The hub passes a robot joint's torque from its gear to the next link. The peak is 107 N·m, in both directions. Two a year.

Heights are from the face of the link that holds the drive:
- **Gear output:** ring of 70 mm outside diameter, face at 34 mm. Sixteen M3 screws on a 63 mm circle, the first at 11.25°; a 3 mm dowel hole at 0°.
- **Gear housing**, standing still: 90 mm in diameter from the face up to 24 mm, screw heads to 27 mm.
- **Next link:** rests at 38 mm. It has an 89 mm socket, 11 mm deep, with seven countersunk M3 holes at 43 mm height, every 40° from 60° to 300°.
- **Cable tube** on the axis, 9.47 mm outside diameter, ending at 48 mm. It must turn with the hub and come out again for service. Cables leave its end.

Both links are about 95 mm across here. Clay dust must not settle on the gear housing.

Everything here is round and must run true to one axis, so the hub is turned from 6061.

A 4 mm web lies on the gear's output. A recess 1.5 mm deep centres it on the 70 mm ring, and sixteen screws and a dowel drive it: 107 N·m on a 31.5 mm radius is 212 N a screw. Above the web, a spigot of 88.9 mm enters the link. Its wall is about 5.5 mm, for seven radial M3 threads that carry 343 N each at peak.

A 95 mm skirt reaches down over the gear housing, 0.6 mm clear of it, and stops 0.5 mm above the fixed link. It keeps most dust off without touching.

The cable tube sits in a 9.5 mm bore, 14 mm long, in an 18 mm boss. An M3 set screw holds it, so it can come out again. A 4.5 mm hole through the spigot lets the key reach that screw. Between boss and spigot the metal is cut away, which frees the gear's screw heads.

CAD program (build123d, mm):

```python
"""Large output hub."""

import math
from typing import NamedTuple
from build123d import *

DOWN = (Align.CENTER, Align.CENTER, Align.MAX)
X = Vector(1, 0, 0)
Z = Vector(0, 0, 1)
LEAD_IN = 0.5
PITCH = {2: 0.4, 2.5: 0.45, 3: 0.5, 4: 0.7, 5: 0.8, 6: 1, 8: 1, 10: 1.5, 12: 1, 24: 1, 9.728: 0.907, 13.157: 1.337}
CLEAR = {2.5: 2.9, 3: 3.4, 4: 4.5, 5: 5.5, 6: 6.6}  # ISO 273 medium


class Holes(NamedTuple):
    """Like holes. Each place lies on the face, its z pointing out of it."""
    at: list
    d: float
    depth: float
    tapped: bool = False
    sink: float = 0

    @property
    def drill_d(self):
        return round(self.d - PITCH[self.d], 2 if self.d < 3 else 1) if self.tapped else self.d

    @property
    def drill_depth(self):
        return self.depth + 2 * PITCH[self.d] if self.tapped else self.depth


def facing(point, way, x=None):
    """The place at a point, with its z along a way."""
    return Plane(point, x_dir=x, z_dir=way).location


def polar(d, angle):
    return d / 2 * math.cos(math.radians(angle)), d / 2 * math.sin(math.radians(angle))


def spaced(count, start=0):
    return [start + 360 * k / count for k in range(count)]


def circle_of(d, angles, z=0, way=Z):
    """Places on a bolt circle."""
    return [facing((*polar(d, a), z), way, X) for a in angles]


def around(d, angles, z):
    """Places on a cylinder's side, facing outward."""
    return [facing((*polar(d, a), z), (*polar(2, a), 0), (*polar(2, a + 90), 0)) for a in angles]


def cut_holes(*groups):
    for holes in groups:
        with Locations(*holes.at):
            with Locations((0, 0, 0.5)):
                Cylinder(holes.d / 2, holes.depth + 0.5, align=DOWN, mode=Mode.SUBTRACT)
                if holes.tapped:
                    Cylinder(holes.drill_d / 2, holes.drill_depth + 0.5, align=DOWN, mode=Mode.SUBTRACT)
                if holes.sink:
                    Cone(1, holes.sink / 2 + 0.5, holes.sink / 2 - 0.5, align=DOWN, mode=Mode.SUBTRACT)


def corners(profile):
    """The (radius, z) corners of a profile of (diameter, z) or (diameter, z, chamfer)."""
    points, out = [Vector(p[0] / 2, p[1]) for p in profile], []
    for k, (p, spot) in enumerate(zip(profile, points)):
        near = (points[k - 1], points[(k + 1) % len(points)])
        out += [spot + (n - spot).normalized() * p[2] for n in near] if len(p) > 2 else [spot]
    return [(v.X, v.Y) for v in out]


def half_section(profile):
    with BuildSketch() as sketch:
        Polygon(*corners(profile), align=None)
    return Plane.XZ * sketch.sketch


def turned(profile, *holes):
    """A profile revolved about z, then its holes."""
    with BuildPart() as piece:
        revolve(half_section(profile), Axis.Z)
        cut_holes(*holes)
    return piece.part


def ring(outer, inner, z0, z1, *holes):
    return turned([(inner, z0), (outer, z0), (outer, z1), (inner, z1)], *holes)


class Size(NamedTuple):
    """One of the three joint sizes. z = 0 is the face of the link that holds the motor; +z is the output."""
    name: str
    gear: int  # frame size of the strain wave gear
    d: int  # its flange
    length: float
    spline_t: float
    flange_screws: int
    flange_screw: int
    output_screws: int
    stack: int  # of the motor
    rotor_bore: int
    rotor_d: float
    brake_d: int
    fuse: int  # A, on its board
    link_screws: tuple

    barrel = property(lambda s: s.d + 5)
    pcd = property(lambda s: s.d - 6)
    stator_d = property(lambda s: s.d - 20)
    carrier_d = property(lambda s: s.d - 16)
    spline_d = property(lambda s: s.d - 20)
    output_pcd = property(lambda s: s.d - 27)
    spigot_d = property(lambda s: s.d - 1)
    teeth_d = property(lambda s: round(s.gear * 2.54))
    output_z = property(lambda s: GEAR_Z + s.length)
    top = property(lambda s: s.output_z + HUB_WEB)
    hub_end = property(lambda s: s.top + SPIGOT_H)
    pocket_d = property(lambda s: s.d - 12)
    floor = property(lambda s: STATOR_Z - s.stack - END_WINDING - WINDING_GAP)
    rear_bearing_z = property(lambda s: s.floor - REAR_BEARING[2])
    carrier_end = property(lambda s: s.floor - CARRIER_T)
    brake_seat = property(lambda s: (s.carrier_end - 1 - BRAKE_H, s.carrier_end - 1))
    shaft_end = property(lambda s: s.brake_seat[0] - ENCODER_W)
    board_z = property(lambda s: s.carrier_end - PILLAR_H)
    tube_end = property(lambda s: s.board_z - BOARD_T - BRIDGE_H)
    brake_pcd = property(lambda s: s.brake_d - 6)
    pillar_pcd = property(lambda s: s.brake_d + 7)
    board_d = property(lambda s: s.brake_d + 15)
    lead_pcd = property(lambda s: s.brake_d + 5.6)
    bus_pcd = property(lambda s: s.board_d - 15)
    recess_d = property(lambda s: s.board_d - 22)
    tie_post_d = property(lambda s: s.board_d - 14)


LARGE = Size("large", 20, 90, 29, 7.5, 12, 30, 16, 18, 40, 49.8, 56, 10, (60, 100, 140, 180, 220, 260, 300))
SMALL = Size("small", 14, 70, 23.5, 6, 8, 25, 8, 8, 26, 33.8, 38, 8, (70, 125, 180, 235, 290))
GEAR_Z = 5
HUB_WEB = 4
SPIGOT_H = 10
SEAM = 0.5
SLIP = 0.04
SPIGOT_PLAY = 0.08
STATOR_Z = -5
END_WINDING = 4
WINDING_GAP = 2
CARRIER_T = 6
REAR_BEARING = (15, 24, 5)
ENCODER_W = 3
BRAKE_H = 13
PILLAR_H = 20
BOARD_T = 1.6
TUBE_SEAT = 9.5
TUBE_BOSS = 18
BRIDGE_H = 12
HUB_DOWEL = (3, 8)
SKIRT_VENT_D, SKIRT_VENT_ANGLE = 4, 225  # in the skirts of the small hubs; the large hub has no vent


def output_places(size, z):
    return circle_of(size.output_pcd, spaced(size.output_screws, 180 / size.output_screws), z)


def dowel_hole(size, z, depth):
    return Holes(circle_of(size.output_pcd, [0], z), HUB_DOWEL[0], depth)


def hub_profile(size):
    skirt, spigot, pilot = size.d + 1.2, size.spigot_d - SPIGOT_PLAY, size.spline_d + SLIP
    return [(skirt, SEAM), (size.barrel, SEAM, 0.3), (size.barrel, size.top, 0.3), (spigot, size.top), (spigot, size.hub_end, LEAD_IN), (TUBE_SEAT, size.hub_end),
            (TUBE_SEAT, size.output_z), (pilot, size.output_z), (pilot, size.output_z - 1.5, 0.3), (skirt, size.output_z - 1.5)]


def tube_screw(size):
    """The set screw in the hub's boss, by which the cable tube turns with the hub."""
    return Holes(around(TUBE_BOSS, [0], size.top + SPIGOT_H / 2), 3, 5, tapped=True)


def hub_holes(size):
    """For the gear's screws, its dowel, the link's screws, the key of the set screw, the set screw, and, in a small hub only, the vent."""
    level, vent = size.top + SPIGOT_H / 2, Holes(around(size.barrel, [SKIRT_VENT_ANGLE], size.top / 2), SKIRT_VENT_D, 3)
    return (Holes(output_places(size, size.top), CLEAR[3], HUB_WEB), dowel_hole(size, size.top, HUB_WEB),
            Holes(around(size.spigot_d, size.link_screws, level), 3, 7, tapped=True), Holes(around(size.spigot_d, [0], level), CLEAR[4], 7), tube_screw(size),
            *[vent] * (size is SMALL))


size = LARGE

with BuildPart() as hub:
    revolve(half_section(hub_profile(size)), Axis.Z)
    add(ring(size.pocket_d, TUBE_BOSS, size.top, size.hub_end), mode=Mode.SUBTRACT)
    cut_holes(*hub_holes(size))

result = hub.part
```
